Design the bare circuit board's outline and holes for a desk voice box, 45,000 a year. Datum: the case's centreline, y rearward from the 29 mm stop at the board's front edge. The case is 33.1 mm wide inside. The rear cover's inner face is at y = 36.3, with forks 12.8 mm apart and 1.4 mm high reaching 1.4 mm forward. A talk key must land on the board at (-11, 34.6). Fixings of 1.7 to 1.8 mm diameter stand at (13.2, 2.8) and (±7.2, 22.8). The USB-C socket's legs, 0.28 mm thick, are at x = ±4.32: 1.3 mm long at y = 30.5 and 0.8 mm at y = 34.7. A radio module covers x = -16 to 9.5, y = 1.1 to 19.1; its antenna, left of x = -10, needs free air. Plugs push with 60 N and pull with 20 N.

FR4, 1.2 mm thick, fits the forks with 0.1 mm above and below. The board is etched and routed to shape, 32 mm wide.

The main rear edge is at y = 34.6, where the key lands. A tongue 12.6 mm wide goes on to y = 36. The forks centre it, and so the USB socket, and it meets the cover after 0.3 mm when a plug is pulled.

Left of x = -10 the laminate is cut away from the front to y = 27.1, 8 mm past the module, so the antenna stands in air. The arm behind the notch, 7.5 mm deep, still backs the key. About 24 mm of front edge takes the push: 60 / (24 × 1.2) = 2.1 MPa. Three 2 mm holes meet the fixings, and four slots 0.6 mm wide take the socket's legs.

CAD program (CadQuery, mm):

```python
"""Main board. The bare board, with a tongue that carries the USB-C socket up to the cover, and a notch over which the antenna stands in free air.

Here y runs from the case's front rim, 6.6 ahead of the stop at the board's front edge: take 6.6 off for the brief's y.
"""

import cadquery as cq

DEPTH = 44.5
END_PLAY = 0.3  # between the cover with its controls and the chassis, whose tolerances add up to 0.23
CLEAR_D = 2
COVER_T = 1.6
COVER_OUT_Y = DEPTH
COVER_Y = COVER_OUT_Y - COVER_T
BOARD_W = 32
BOARD_T = 1.2
BOARD_R = 1
BOARD_FRONT_Y, BOARD_REAR_Y, TONGUE_W = 6.6, 41.2, 12.6
NOTCH_END_Y = 33.7  # the laminate is cut away under the antenna and 8 beyond it
TONGUE_Y = COVER_Y - END_PLAY
FRONT_POST_X, FRONT_POST_Y, REAR_POST_X, REAR_POST_Y = 13.2, 9.4, 7.2, 29.4
BOARD_SCREWS = [(FRONT_POST_X, FRONT_POST_Y), (-REAR_POST_X, REAR_POST_Y)]
BOARD_PEG = (REAR_POST_X, REAR_POST_Y)
USB_L = 7.3
USB_LEG_X, USB_LEGS = 4.32, [(3.13, 1.7), (-1.05, 1.2)]
RELIEF_T = 0.6
ANTENNA_L = 6
ANTENNA_X = ANTENNA_L - BOARD_W / 2
SOLDERED = {
    "J1": (0, COVER_OUT_Y - RELIEF_T - USB_L / 2, 180, -1),
}
FROM_FRONT = (True, False, False)

front = cq.Workplane("XY", origin=(0, BOARD_FRONT_Y, 0))
tongue = front.box(TONGUE_W, TONGUE_Y - BOARD_FRONT_Y, BOARD_T, centered=FROM_FRONT)
notch = cq.Workplane("XY", origin=(ANTENNA_X - BOARD_W, 0, 0)).box(
    BOARD_W, NOTCH_END_Y, BOARD_T, centered=False
)

board = (
    cq.Workplane("XY", origin=(0, BOARD_FRONT_Y, 0))
    .box(BOARD_W, BOARD_REAR_Y - BOARD_FRONT_Y, BOARD_T, centered=FROM_FRONT)
    .union(tongue)
    .cut(notch)
)
board = board.edges("|Z").filter(lambda corner: abs(corner.Center().x) > TONGUE_W).fillet(BOARD_R)
board = board.edges("|Z").filter(lambda corner: abs(corner.Center().x) < TONGUE_W).fillet(BOARD_R / 2)

board = board.cut(
    cq.Workplane("XY").pushPoints([*BOARD_SCREWS, BOARD_PEG]).circle(CLEAR_D / 2).extrude(BOARD_T)
)
for y, length in USB_LEGS:
    leg_y = SOLDERED["J1"][1] - y
    board = board.cut(
        cq.Workplane("XY")
        .pushPoints([(-USB_LEG_X, leg_y), (USB_LEG_X, leg_y)])
        .slot2D(length, 0.6, 90)
        .extrude(BOARD_T)
    )

result = board
```
